Please design the back half of a sealed handlebar display; it sits on the bar and carries the clamp strap. Millimetres from the axis of the 22.2 bar: X along it from the middle of the clamp and the USB socket, Y up the screen, Z to the rider.

- Hinge pin 2.5×18, nose 2×1.3 toward -X, at Y 14.3, Z -0.25; strap knuckle 8.9 wide, radius 2.9.
- Closed M4 insert, 6×9, at Y -15.7; strap's heel lands at Z 0.9.
- Front shell's rim: X -18.5/41.5, Y -21.5/26, corner radii 3.5 at the top and 7 at the bottom, Z 26.15; sealant groove 1.1 wide, 1.55 deep, 0.9 in.
- Board's back Z 23.9; coil 6×6×2.8 at X -10.4, Y 10.5.
- Grommet: neck 8.8×2.2, barb 9.2, seat X 34.7, Y 18.2, Z 14.6.
- USB socket 13.1×5.7×10, potted, mouth Y -18.5, Z 14.4; cover 17×14.6 on Y -20.2, Z 4.1/18.7, pegs 2.5 at X ±5.6, Z 6.2.

Screw 1,250 N, pin 700 N. IP65, -20/+60 °C. 100,000 yearly.

Bar, socket and board set the form: a shallow tray on a hollow pedestal, with the socket between bar and tray. I mould it in ABS with 2 mm general walls, which keeps the long rim flat. The insert is moulded in, with at least 1.5 mm of plastic round its 6 mm collars and over its closed end, so the screw opens no leak.

The fork's slot is 9.4 mm wide. The pin runs in a 2.65 mm hole with a step that stops it. 700 N on about 20 mm² is 35 MPa, so creep needs a warm test. Slides form the pin hole and the port.

A 0.8 mm tongue enters the front shell's groove with 0.15 mm a side; four 0.4 mm stops leave the sealant its bed. Ribs hold the socket and take a plug's thrust, and a dam contains the potting. The floor leaves 3.2 mm behind the board, so a 0.5 mm recess gives the coil 0.9 mm of air.

CAD program (FreeCAD, mm):

```python
"""Rear shell."""

import FreeCAD as App
import Part
from FreeCAD import Vector
from math import cos, radians, sin, sqrt, tan


def polar(radius, angle, centre=(0, 0)):
    return centre[0] + radius * cos(radians(angle)), centre[1] + radius * sin(radians(angle))


LEFT, RIGHT, BOTTOM, TOP = -18.5, 41.5, -21.5, 26
MID = (LEFT + RIGHT) / 2
TOP_R, BOTTOM_R = 3.5, 7
BACK = 18.7
SEAM = 26
WALL = 2
FLOOR = BACK + WALL
BACK_INSET, WAIST, WAIST_INSET = 3.3, 22.2, 0.7
BLEND, EDGE, ROOT_BLEND = 1.2, 0.4, 0.7
LIP = 0.9
LIP_PLAY = 0.15
TONGUE_H = 1.3
SEALANT_BED = 0.4
SEAM_STOPS, SEAM_STOP_L = (-13, 18), 2
RIB, RIB_DRAFT, INNER_BLEND = 1.2, 0.6, 0.6
BORE_R = 22.2 / 2  # standard 22.2 mm (7/8 inch) handlebar
CLAMP_W, SIDE_DRAFT, FOOT_DRAFT = 18, 3, 2
FOOT, SADDLE = -20.2, 0.9
FORK_R, FORK_SLOT, FORK_ROOT, FORK_SLOPE = 3.2, 9.4, 3, 29
PIN_NOSE_D, PIN_ANGLE = 2, -1
PIN = PIN_Y, PIN_Z = polar(BORE_R + FORK_R, PIN_ANGLE)
PIN_D = 2.5
PIN_NOSE_L = 1.3
PIN_PLAY = 0.15
PIN_CHAMFER = 0.2
SCREW_Y = -15.7
INSERT_D = 5
INSERT_L = 9
INSERT_BOSS_D = 9.2
INSERT_COLLAR_D, INSERT_COLLAR_L, INSERT_COLLARS = 6, 1.2, (1.5, 4.5, 7.5)
OUTLET, OUTLET_R, OUTLET_TOP = (34.7, 18.2), 5.5, 14.6
OUTLET_BORE, OUTLET_ROOM, OUTLET_LAND, LEAD_IN = 8.6, 9.2, 2.2, 0.3
PORT_Z, PORT_SEAT = 14.4, FOOT
PORT_W, PORT_H = 12.6, 5.2  # passes a USB-A plug, 12 x 4.5
SOCKET_W, SOCKET_H, SOCKET_L, SOCKET_Y, SOCKET_PLAY = 13.1, 5.7, 10, -18.5, 0.25  # USB-A socket
DAM_Y = -5
DAM_TOP = 19
STOP_X = 5.4
COVER_W = 17
COVER_H = 8.6
TETHER_L = 6
PEG_HOLE = 2.3
PEG_X = 5.6
PEG_Z = 6.2
COIL, COIL_RECESS, COIL_RECESS_DEPTH = (-10.4, 10.5), 7.6, 0.5  # the converter's coil, 6 x 6 x 2.8


def rounded_rect(x, y, z, width, length, top_r, bottom_r):
    """A flat rectangle centred on x, y, with its own corner radius at either end of Y."""
    corners = []
    for angle, sx, sy, r in ((0, 1, 1, top_r), (90, -1, 1, top_r), (180, -1, -1, bottom_r), (270, 1, -1, bottom_r)):
        centre = (x + sx * (width / 2 - r), y + sy * (length / 2 - r))
        corners.append([Vector(*polar(r, angle + turn, centre), z) for turn in (0, 45, 90)])
    edges = []
    for i, corner in enumerate(corners):
        edges.append(Part.LineSegment(corners[i - 1][2], corner[0]).toShape())
        edges.append(Part.Arc(*corner).toShape())
    return Part.Wire(edges)


def outline(z, ends):
    """The case's outline at height z, drawn in at its ends and its long sides."""
    return rounded_rect(
        MID,
        (TOP + BOTTOM) / 2,
        z,
        RIGHT - LEFT - 2 * ends,
        TOP - BOTTOM - 2 * ends,
        max(TOP_R - ends, 1.5),
        max(BOTTOM_R - ends, 5),
    )


def level(shape, *heights):
    """Picks the edges that lie flat at one of the heights."""

    def flat(edge):
        box = edge.BoundBox
        return any(abs(box.ZMin - z) + abs(box.ZMax - z) < 0.01 for z in heights)

    return [edge for edge in shape.Edges if flat(edge)]


def drafted(x, y, width, length, top, depth, draft):
    """A block that reaches down from its top and widens with the draft."""
    growth = 2 * depth * tan(radians(draft))
    sections = []
    for z, w, l in ((top - depth, width + growth, length + growth), (top, width, length)):
        corners = [(-1, -1), (1, -1), (1, 1), (-1, 1), (-1, -1)]
        sections.append(Part.makePolygon([Vector(x + sx * w / 2, y + sy * l / 2, z) for sx, sy in corners]))
    return Part.makeLoft(sections, True, True)


def flanks(half, draft):
    """The room between two drafted flanks, half a width from the middle at z = 0."""
    points = [
        Vector(side * (half + z * tan(radians(draft))), 40, z)
        for side, z in ((-1, -20), (1, -20), (1, 30), (-1, 30), (-1, -20))
    ]
    return Part.Face(Part.makePolygon(points)).extrude(Vector(0, -80, 0))


def pedestal(inset=0):
    """The clamp's fixed half; with an inset, the room in it."""

    def at(point):
        return Vector(-CLAMP_W, *point)

    bore, fork, saddle = BORE_R + inset, FORK_R - inset, SADDLE + inset
    foot = [at((FOOT + inset - (z - SADDLE) * tan(radians(FOOT_DRAFT)), z)) for z in (SEAM, saddle)]
    jaw = at((-sqrt(bore**2 - saddle**2), saddle))
    crest = at(polar(fork, -FORK_SLOPE, PIN))
    top = at((TOP - inset - 0.05, SEAM))
    neck = at(polar(bore, PIN_ANGLE))
    # The fork's back leaves the crest tangentially
    tangent = Vector(0, *polar(1, 90 - FORK_SLOPE))
    chord = top - crest
    along = chord * (1 / chord.Length)
    middle = crest + (tangent + along) * (chord.Length / 2 / (1 + tangent.dot(along)))
    profile = Part.Wire(
        [
            Part.LineSegment(top, foot[0]).toShape(),
            Part.LineSegment(foot[0], foot[1]).toShape(),
            Part.LineSegment(foot[1], jaw).toShape(),
            Part.Arc(jaw, at((0, bore)), neck).toShape(),
            Part.Arc(neck, at(polar(fork, -90, PIN)), crest).toShape(),
            Part.Arc(crest, middle, top).toShape(),
        ]
    )
    block = Part.Face(profile).extrude(Vector(2 * CLAMP_W, 0, 0))
    if inset:
        height = 2 * (FORK_ROOT + inset - PIN_Z)
        block = block.cut(
            Part.makeBox(2 * CLAMP_W, PIN_Y, height, Vector(-CLAMP_W, PIN_Y / 2, PIN_Z - height / 2))
        )
    return block.common(flanks(CLAMP_W / 2 - inset, SIDE_DRAFT))


def rounded_block(width, height, depth, y, z, radius):
    """A block from y along +Y, centred on x = 0 and z, with its edges along Y rounded."""
    block = Part.makeBox(width, depth, height, Vector(-width / 2, y, z - height / 2))
    return block.makeFillet(radius, [edge for edge in block.Edges if edge.BoundBox.YLength > depth / 2])


def port_opening():
    """The cover's seat, the port and the holes for the tether's pegs."""
    opening = rounded_block(
        COVER_W + 0.4, COVER_H + TETHER_L + 0.4, 30, PORT_SEAT - 30, PORT_Z - TETHER_L / 2, 1
    )
    port = rounded_block(PORT_W, PORT_H, WALL + 0.3, PORT_SEAT, PORT_Z, 0.5)
    opening = opening.fuse(port)
    for side in (-1, 1):
        seat = Vector(side * PEG_X, PORT_SEAT, PEG_Z)
        opening = opening.fuse(Part.makeCylinder(PEG_HOLE / 2, WALL + 0.3, seat, Vector(0, 1, 0)))
        opening = opening.fuse(
            Part.makeCone(PEG_HOLE / 2 + LEAD_IN, PEG_HOLE / 2, LEAD_IN, seat, Vector(0, 1, 0))
        )
    return opening.removeSplitter()


def fork_hole():
    """The pin's running hole; its step stops the pin as it is pressed in"""
    step = Vector(PIN_NOSE_L - PIN_CHAMFER - CLAMP_W / 2, PIN_Y, PIN_Z)
    hole = Part.makeCylinder((PIN_D + PIN_PLAY) / 2, CLAMP_W, step, Vector(1, 0, 0))
    nose = Part.makeCylinder((PIN_NOSE_D + PIN_PLAY) / 2, PIN_NOSE_L, step, Vector(-1, 0, 0))
    return hole.fuse(nose)


def insert_blank():
    """The insert's outside: mouth at z = 0, closed end toward +Z."""
    blank = Part.makeCylinder(INSERT_D / 2, INSERT_L)
    for z in INSERT_COLLARS:
        blank = blank.fuse(Part.makeCylinder(INSERT_COLLAR_D / 2, INSERT_COLLAR_L, Vector(0, 0, z)))
    return blank


def pedestal_room():
    back = SOCKET_Y + SOCKET_L + SOCKET_PLAY
    hollow = pedestal(WALL)
    hollow = hollow.makeFillet(INNER_BLEND, [e for e in hollow.Edges if e.CenterOfMass.z < SEAM - 0.1])
    # The insert's boss, tied to the saddle by a rib, is the USB socket's seat
    seat = PORT_Z - SOCKET_H / 2
    boss = Part.makeCone(
        INSERT_BOSS_D / 2 + PORT_Z * tan(radians(RIB_DRAFT)),
        INSERT_BOSS_D / 2,
        PORT_Z,
        Vector(0, SCREW_Y, seat - PORT_Z),
        Vector(0, 0, 1),
    )
    hollow = hollow.cut(boss)
    hollow = hollow.cut(drafted(0, SCREW_Y + SOCKET_L / 2, RIB, SOCKET_L, seat, PORT_Z, RIB_DRAFT))
    # A dam closes the socket's pocket; ribs hold the socket against a land round the port and take a plug's thrust
    side_x = (SOCKET_W + 2 * SOCKET_PLAY + WALL) / 2
    ribs = [(0, DAM_Y, CLAMP_W, RIB), (0, SOCKET_Y - 0.08 - RIB / 2, CLAMP_W, RIB)]
    for side in (-1, 1):
        ribs.append((side * STOP_X, (back + DAM_Y) / 2, RIB, DAM_Y - back))
        ribs.append((side * side_x, SOCKET_Y + SOCKET_L / 2, WALL, RIB))
    for x, y, width, length in ribs:
        hollow = hollow.cut(drafted(x, y, width, length, DAM_TOP, DAM_TOP, RIB_DRAFT))
    return hollow.removeSplitter()


def make_room():
    """The room inside the case and its pedestal."""
    room = Part.makeLoft(
        [
            outline(FLOOR, BACK_INSET + 0.9),
            outline(WAIST + 0.8, WAIST_INSET + WALL - 0.1),
            outline(SEAM, WALL),
        ],
        True,
        True,
    )
    room = room.makeFillet(WALL / 2, level(room, FLOOR, WAIST + 0.8))
    room = room.fuse(pedestal_room()).removeSplitter()
    # A recess in the floor gives the board's coil its room
    height = 2 * COIL_RECESS_DEPTH
    growth = height * tan(radians(30))
    bottom = FLOOR - COIL_RECESS_DEPTH
    wide = COIL_RECESS + 2 * growth
    small = rounded_rect(*COIL, bottom, COIL_RECESS, COIL_RECESS, INNER_BLEND, INNER_BLEND)
    large = rounded_rect(*COIL, bottom + height, wide, wide, INNER_BLEND + growth, INNER_BLEND + growth)
    recess = Part.makeLoft([small, large], True, True)
    return room.fuse(recess).removeSplitter()


def make_rear_shell():
    tray = Part.makeLoft([outline(BACK, BACK_INSET), outline(WAIST, WAIST_INSET), outline(SEAM, 0)], True, True)
    tray = tray.makeFillet(BLEND, level(tray, BACK, WAIST))
    shell = pedestal()
    shell = shell.makeFillet(
        EDGE, [e for e in shell.Edges if abs(e.CenterOfMass.x) > 1 and e.CenterOfMass.z < SEAM - 0.1]
    )
    shell = shell.fuse(tray).removeSplitter()
    # Blend at the pedestal's root
    root = CLAMP_W / 2 + BACK * tan(radians(SIDE_DRAFT))
    root_y = TOP - BACK_INSET - 0.4
    root_l = TOP - BOTTOM - 2 * BACK_INSET - 0.8
    half = root + ROOT_BLEND - 0.1
    blend = Part.makeBox(2 * half, root_l, 2 * ROOT_BLEND, Vector(-half, root_y - root_l, BACK - ROOT_BLEND))
    for side in (-1, 1):
        hollow = Part.makeCylinder(
            ROOT_BLEND,
            root_l,
            Vector(side * (root + ROOT_BLEND - 0.04), root_y, BACK - ROOT_BLEND - 0.01),
            Vector(0, -1, 0),
        )
        blend = blend.cut(hollow)
    shell = shell.fuse(blend).removeSplitter()
    # Cable outlet
    outlet = Part.makeCone(
        OUTLET_R, OUTLET_R + 0.3, SEAM - OUTLET_TOP - 1, Vector(*OUTLET, OUTLET_TOP), Vector(0, 0, 1)
    )
    shell = shell.fuse(outlet.makeFillet(EDGE, level(outlet, OUTLET_TOP))).removeSplitter()
    # Inside, and the grommet's seat
    shell = shell.cut(make_room())
    profile = [
        (0, 0),
        (OUTLET_BORE / 2 + LEAD_IN, 0),
        (OUTLET_BORE / 2, LEAD_IN),
        (OUTLET_BORE / 2, OUTLET_LAND),
        (OUTLET_ROOM / 2, OUTLET_LAND),
        (OUTLET_ROOM / 2 + 0.15, SEAM - OUTLET_TOP),
        (0, SEAM - OUTLET_TOP),
        (0, 0),
    ]
    points = [Vector(OUTLET[0] + r, OUTLET[1], OUTLET_TOP + z) for r, z in profile]
    grommet_seat = Part.Face(Part.makePolygon(points)).revolve(
        Vector(*OUTLET, OUTLET_TOP), Vector(0, 0, 1), 360
    )
    shell = shell.cut(grommet_seat).removeSplitter()
    # Tongue; four stops on it set the seam and leave the sealant its bed
    rise = Vector(0, 0, TONGUE_H)
    tongue = Part.Face(outline(SEAM, LIP + LIP_PLAY)).extrude(rise)
    tongue = tongue.cut(Part.Face(outline(SEAM, WALL - LIP_PLAY)).extrude(rise))
    stop_x = (RIGHT - LEFT - LIP - WALL) / 2
    stop_w = WALL - LIP - 2 * LIP_PLAY
    for side in (-1, 1):
        for y in SEAM_STOPS:
            corner = Vector(MID + side * stop_x - stop_w / 2, y - SEAM_STOP_L / 2, SEAM + TONGUE_H)
            tongue = tongue.fuse(Part.makeBox(stop_w, SEAM_STOP_L, SEALANT_BED, corner))
    shell = shell.fuse(tongue.removeSplitter()).removeSplitter()
    # Fork and pin hole
    shell = shell.cut(drafted(0, PIN_Y, FORK_SLOT, 14, FORK_ROOT, 8, 0.5)).removeSplitter()
    shell = shell.makeFillet(
        2 * EDGE,
        [e for e in shell.Edges if abs(e.CenterOfMass.x) < 0.1 and abs(e.CenterOfMass.z - FORK_ROOT) < 0.01],
    )
    shell = shell.cut(fork_hole())
    # Room of the moulded-in insert, and the port
    shell = shell.cut(insert_blank().translated(Vector(0, SCREW_Y, SADDLE)))
    return shell.cut(port_opening()).removeSplitter()


result = make_rear_shell()
Part.show(result)
```
